- Fixed beam of an indoor gantry; a carriage runs along it. Datum: middle of the underside, x along, y to the rear, z up.
- Frame below: M6 screws at y ±76.5, five a row at 200 mm pitch, or M8 slot nuts at y ±56.
- Two guide rails, 20 wide and 950 long: centres y ±56, undersides z 38, M5 screws at 60 pitch. Seats parallel within 0.04 mm; the rear rail is the reference.
- Rack 24 x 24 x 900: underside z 15, back y 43.2, seven M6 at 125 pitch from x 377.8 toward -x, at y 35.2; one 6 mm pin at x -403.2.
- Pinion, 46.4 across, turns about y 0 down to z 17.
- Carriage passes at z 68.
- End plates at x ±480: four M4 each, at y ±82.5, z 54 and y ±76, z 9.5.
- Switches need a 6 mm slot along each side.
- Loads: 3.1 kN up or down on the rear rail, 1.7 kN opposite on the front; 540 N along the rack.
- 300 a year.

Everything the beam carries runs along its length, so one extruded 6063-T6 section does nearly all the work. The foot is faced, and rail and rack seats are then routed in one set-up, because an extrusion alone isn't straight enough for 0.04 mm.

The section is 174 x 64. Each rail lies in a 2 mm deep lane over a T-slot, whose 3 mm lips hold a nut strip against the upward pull. The rear rail has a shoulder to lie against; the front one has 0.5 mm of freedom there, so that it can be set parallel.

The rack lies against the rear wall of a middle channel on a raised pad. The channel's floor at z 12 leaves 5 mm under the pinion. The side walls stop 4 mm below the carriage.

The frame screws are sunk from above to z 30, and their counterbores cut scallops into the walls. Slots in the foot take M8 nuts. Two closed voids save about 0.8 kg.

CAD program (CadQuery, mm):

```python
"""Beam."""

import math
import cadquery as cq


def grid(xs, ys):
    return [(x, y) for y in ys for x in xs]


def both(value, about=0):
    return (about - value, about + value)


def row(count, pitch, about=0):
    return [about + pitch * (k - (count - 1) / 2) for k in range(count)]


M4 = (4, 0.7, 3.3)  # d, pitch, core
M6 = (6, 1, 5)
M6_CLEAR, M6_SEAT = 6.6, 11
RUN_OUT = 2.5  # pitches of core hole under a blind thread
PIN_ROOM = 2
DOWEL_PRESS = 5.98
X_GUIDE_WIDTH = 20
HELIX = math.degrees(math.acos(0.3 * math.pi))  # 19 deg 31' 42": three teeth to ten modules of rack
PINION_TEETH = 20
RACK_SCREW_PITCH, RACK_PIN_OFF = 125, 31
RACK_HOLE_BACK = 8
X_RACK_MODULE, X_RACK_SIDE = 2, 24
X_RACK_SCREWS = row(7, RACK_SCREW_PITCH, 437.5)


def tooth_pitch(module):
    return math.pi * module / math.cos(math.radians(HELIX))


def pitch_radius(module):
    return PINION_TEETH * tooth_pitch(module) / (2 * math.pi)


def rack_back(module, side):
    """From the pitch line to the back."""
    return side - module


def rack_pins(screws):
    """Only the last hole takes a pin, so that steel and aluminium can grow apart."""
    return [screws[0] - RACK_PIN_OFF, screws[-1] + RACK_PIN_OFF]


BEAM_L, BEAM_W, BEAM_H = 960, 174, 64
WALL_T, WALL_CHAMFER = 8, 4
DECK_Z, SEAT_Z = 40, 38
RAIL_Y = 56
RAIL_ROOM = 1  # beside each rail, away from its shoulder
FOLLOWER_PLAY = 0.5  # the front rail is set to the rear one
CHANNEL_Y, FLOOR_Z = 42.5, 12
PAD_Y, PAD_Z = 24, 15  # the rack's seat
RAIL_SLOT = (7, 3, 13, 6.5, 3.5)  # mouth, lip, width, depth, relief for the screws' tips
FOOT_SLOT = (8.2, 3.5, 16.5, 7.5, 0)  # for M8 slot nuts
SWITCH_SLOT, SWITCH_Z = (6, 1.5, 10, 3.5, 0), 18
MARK_Z, MARK = 3, 1  # groove along the foot
VOID_Y, VOID_Z, VOID = 58.5, 18.5, (22, 7, 2)
MOUNT_HOLES, MOUNT_SEAT_Z = grid(row(5, 200), both(76.5)), 30
END_SCREWS = grid(both(82.5), [54]) + grid(both(76), [9.5])
END_THREAD = 10
X_RACK_BACK = pitch_radius(X_RACK_MODULE) + rack_back(X_RACK_MODULE, X_RACK_SIDE)
X_RACK_PIN = 8
CARRIAGE_X = 16
X_DRIVE_X = 71
X_RACK_X = CARRIAGE_X + X_DRIVE_X + 53 * tooth_pitch(X_RACK_MODULE)  # its right end, a whole number of teeth from the pinion


def tapped(part, points, thread, depth=None):
    """Tapped holes at the points: through, or blind with their core holes below."""
    d, pitch, core = thread
    part = part.pushPoints(points).hole(d, depth)
    if depth:
        part = part.pushPoints(points).hole(core, depth + RUN_OUT * pitch)
    return part


def t_slot(slot, x, y, angle=0, proud=2):
    """A T-slot that sinks from (x, y) toward -y, turned by the angle."""
    mouth, lip, width, depth, relief = slot
    height = proud + lip + depth + relief
    sketch = (
        cq.Sketch()
        .push([(0, -lip - depth / 2)])
        .rect(width, depth)
        .reset()
        .vertices()
        .fillet(0.4)
        .reset()
        .push([(0, proud - height / 2)])
        .rect(mouth, height)
        .reset()
        .clean()
    )
    return sketch.moved(cq.Location((x, y, 0), (0, 0, 1), angle))


def beam_section():
    """The outline of the extrusion."""
    half, wall, rail = BEAM_W / 2, BEAM_W / 2 - WALL_T, X_GUIDE_WIDTH / 2
    outer = RAIL_Y + rail + RAIL_ROOM
    mark = [(half, MARK_Z - MARK), (half - MARK, MARK_Z), (half, MARK_Z + MARK)]

    def side(shoulder):
        return [(half, 0), *mark, (half, BEAM_H - WALL_CHAMFER), (half - WALL_CHAMFER, BEAM_H), (wall, BEAM_H), (wall, DECK_Z),
                (outer, DECK_Z), (outer, SEAT_Z), (shoulder, SEAT_Z), (shoulder, DECK_Z)]

    channel = [(X_RACK_BACK, DECK_Z), (X_RACK_BACK, PAD_Z), (PAD_Y, PAD_Z), (PAD_Y, FLOOR_Z), (-CHANNEL_Y, FLOOR_Z), (-CHANNEL_Y, DECK_Z)]
    return side(RAIL_Y - rail) + channel + [(-y, z) for y, z in side(RAIL_Y - rail - FOLLOWER_PLAY)][::-1]


BEAM_RACK_SCREWS = grid([X_RACK_X - x for x in X_RACK_SCREWS[::-1]], [X_RACK_BACK - RACK_HOLE_BACK])
BEAM_RACK_PINS = grid([X_RACK_X - x for x in rack_pins(X_RACK_SCREWS)[-1:]], [X_RACK_BACK - RACK_HOLE_BACK])


def beam_end():
    return cq.Workplane("YZ", origin=(-BEAM_L / 2, 0, 0))


beam = beam_end().polyline(beam_section()).close().extrude(BEAM_L)
for s in (-1, 1):
    slots = [
        t_slot(RAIL_SLOT, s * RAIL_Y, SEAT_Z),
        t_slot(FOOT_SLOT, s * RAIL_Y, 0, 180),
        t_slot(SWITCH_SLOT, s * BEAM_W / 2, SWITCH_Z, -s * 90),
    ]
    beam = beam.cut(beam_end().placeSketch(*slots).extrude(BEAM_L))
void_w, void_h, void_r = VOID
voids = beam_end().pushPoints(grid(both(VOID_Y), [VOID_Z])).rect(void_w, void_h).extrude(BEAM_L).edges("|X").fillet(void_r)
beam = beam.cut(voids)

beam = (
    beam.copyWorkplane(cq.Workplane("XY", origin=(0, 0, BEAM_H)))
    .pushPoints(MOUNT_HOLES)  # the counterbores leave scallops in the walls
    .cboreHole(M6_CLEAR, M6_SEAT, BEAM_H - MOUNT_SEAT_Z)
)
beam = tapped(beam.copyWorkplane(cq.Workplane("XY", origin=(0, 0, PAD_Z))), BEAM_RACK_SCREWS, M6)
beam = beam.pushPoints(BEAM_RACK_PINS).hole(DOWEL_PRESS, X_RACK_PIN + PIN_ROOM)
for s in (-1, 1):
    end = cq.Plane(origin=(s * BEAM_L / 2, 0, 0), xDir=(0, s, 0), normal=(s, 0, 0))
    beam = tapped(beam.copyWorkplane(cq.Workplane(end)), END_SCREWS, M4, END_THREAD)

result = beam
```
